A camera's round window must be held in the front of its lamp housing. Take the window's centre on the housing's front face as the origin. The window is 32 mm in diameter, 2 mm thick and flush with that face, and rests on an O-ring that pushes it outward. Four M2.5 threads stand at 20.5 mm sideways and 16.5 mm up and down. Two 6 mm laser windows sit at 19.5 mm sideways and 26.5 mm up; 11 mm lamps sit at 10.5 mm sideways and 31 mm up and down. The lens barrel is 24 mm wide and ends 5 mm behind the face. The head swings between arms 56 mm apart, with room for 5 mm ahead of the face. It is used in sewage, close to pipe walls. 200 a year are required.

The plate has to overlap the window's edge without cutting into the view. A 27 mm opening leaves a 2.5 mm lip all round the glass and is wider than the 24 mm barrel. A 90 degree countersink opens it to 32 mm at the front, which keeps the edge out of a wide picture and gives dirt less of a corner to sit in.

Outside it measures 54 x 46 mm: 1 mm clear of each arm, and just short of the laser windows, whose edges begin 23.5 mm up. I mill it from 6061-T6, 3 mm thick, and anodise it black, because lamps stand right beside the lens and bright metal would throw glare into it. The four screw holes are counterbored 1.4 mm deep, so that low button heads end almost level with the front.

CAD program (OpenSCAD, mm):

```openscad
// Lens plate.

$fn = 96;

eps = 0.01;

screw_clear = 2.9;  // ISO 273 clearance hole, M2.5
sides = [1, -1];  // left, right
lens_plate = [54, 46];
lens_plate_t = 3;
lens_open = [27, 32];
lens_screws = [for (s = sides, t = sides) [s * 20.5, t * 16.5]];

module oblong(size, radius) {
    offset(r = radius)
        square([size[0] - 2 * radius, size[1] - 2 * radius], center = true);
}

module drill(spots, d, depth) {
    for (p = spots)
        translate([p[0], p[1], -eps])
            cylinder(d = d, h = depth + 2 * eps);
}

// 90 degree cone from d at the top face, z = 0, down to the hole
module countersink(d, hole) {
    deep = (d - hole) / 2;
    translate([0, 0, -deep])
        cylinder(d1 = hole, d2 = d + 2 * eps, h = deep + eps);
}

module lens_plate_outline() {
    oblong(lens_plate, 1.5);
}

difference() {
    linear_extrude(lens_plate_t) lens_plate_outline();
    drill([[0, 0]], lens_open[0], lens_plate_t);
    translate([0, 0, lens_plate_t]) countersink(lens_open[1], lens_open[0]);
    drill(lens_screws, screw_clear, lens_plate_t);
    translate([0, 0, lens_plate_t - 1.4 + eps]) drill(lens_screws, 5.2, 1.4);
}
```
